This part carries a router's upright ram along the bridge. Here x runs right from the ram's centre line and z up from midway between the rails.

Behind it:
- four guide blocks, 70 mm high, at x -240 and 300, z ±230; each has M8 threads 12 deep on a 50 mm square;
- a ball-nut housing with M10 threads at x 35 and 75, z ±58.

In front:
- the ram's saddle: M12 screws at x ±180, z -210, 40 and 290; 12 mm dowels at x ±180, z 165;
- a cylinder bracket: M10 screws at x 245 and 315, z -70 and -5.

On top, a 15 mm steel roof is welded to the plate's upper edge, at z 325. It reaches back over the bridge and carries the energy chains' ends.

A key must reach screws in the saddle from behind, at x ±45, z 278 and 310.

The whole weight, 5.5 kN, must hang on the upper blocks' top edges, not on screw friction. An upper block is pulled with up to 2.1 kN. 40 a year.

Both faces locate something: guide blocks behind, saddle in front. So the plate is laser-cut from 25 mm S235, welded to the roof, pressed flat after stress relief, and only then ground on both faces to 24 mm. All holes are drilled afterwards, and those for pins and dowels are reamed to H7.

At 635 x 625 mm it covers the steel bodies of all four blocks. These are held through 9 mm holes, the nut housing through 11 mm ones. The saddle's and bracket's screws get threads in the plate. Four 18 mm holes let a key through to the saddle's screws.

To hang the weight, four 8 mm pin holes lie 39 mm above the upper blocks' centres: half the block's 70 mm plus half a pin. The pins then rest on the blocks' top edges. Each carries 5.5 / 4 = 1.4 kN, or 27 MPa in shear, so the clearance holes never have to locate the carriage.

The part in CadQuery (millimetres):

```python
"""Carriage plate."""

import cadquery as cq


def pm(size, middle=0):
    return middle - size, middle + size


def row(count, pitch, middle=0):
    return [middle + pitch * (k - (count - 1) / 2) for k in range(count)]


def grid(us, vs):
    return [(u, v) for u in us for v in vs]


CLEAR = {3: 3.4, 4: 4.5, 5: 5.5, 6: 6.6, 8: 9, 10: 11, 12: 13.5, 16: 17.5, 20: 22}
GRIND = 0.5  # taken off each short ground face
THIN = 15
THICK = 25
GROUND = THICK - 2 * GRIND
RAIL_35_BLOCK_W = 70
RAIL_35_HOLES = grid(pm(25), pm(25))
DATUM_PIN = 8
LEVEL_HOUSING_HOLES = grid(pm(58), (15, 55))  # 40 x 40 ball screw of table and carriage
UPRIGHT_HOUSING_HOLES = grid(pm(45), (30, 62))  # 32 x 10 ball screw of the ram
BRIDGE_RAIL_Z = 230
CARRIAGE_XS, CARRIAGE_ZS = (-280, 355), (-300, 325)
CARRIAGE_BLOCKS, CARRIAGE_NUT_X = grid((-240, 300), pm(BRIDGE_RAIL_Z)), 20
CARRIAGE_PINS = [(x + along, z + (RAIL_35_BLOCK_W + DATUM_PIN) / 2) for x, z in CARRIAGE_BLOCKS if z > 0 for along in pm(25)]  # the carriage hangs on these
CARRIAGE_NUT_HOLES = [(CARRIAGE_NUT_X + z, x) for x, z in LEVEL_HOUSING_HOLES]
ROOF_TOP = CARRIAGE_ZS[1] + THIN
SADDLE_BOLTS = grid(pm(180), row(3, 250, 40))
SADDLE_DOWELS = grid(pm(180), [165])
KEY_ROOM = 18
RAM_NUT_HOLES = [(x, ROOF_TOP - z) for x, z in UPRIGHT_HOUSING_HOLES]
BALANCE_AT = (280, -165)
PERCH_BOLTS = grid(pm(35, BALANCE_AT[0]), (-70, -5))


def moved(points, by):
    return [(u + by[0], v + by[1]) for u, v in points]


BLOCK_HOLES = [point for block in CARRIAGE_BLOCKS for point in moved(RAIL_35_HOLES, block)]

plate = (
    cq.Workplane("XZ")
    .moveTo(sum(CARRIAGE_XS) / 2, sum(CARRIAGE_ZS) / 2)
    .rect(CARRIAGE_XS[1] - CARRIAGE_XS[0], CARRIAGE_ZS[1] - CARRIAGE_ZS[0])
    .pushPoints(BLOCK_HOLES).circle(CLEAR[8] / 2)
    .pushPoints(CARRIAGE_NUT_HOLES).circle(CLEAR[10] / 2)
    .pushPoints(SADDLE_BOLTS + SADDLE_DOWELS).circle(12 / 2)
    .pushPoints(PERCH_BOLTS).circle(10 / 2)
    .pushPoints(CARRIAGE_PINS).circle(DATUM_PIN / 2)
    .pushPoints(RAM_NUT_HOLES).circle(KEY_ROOM / 2)  # a key reaches the ram nut's screws through these
    .extrude(GROUND)
)

result = plate
```
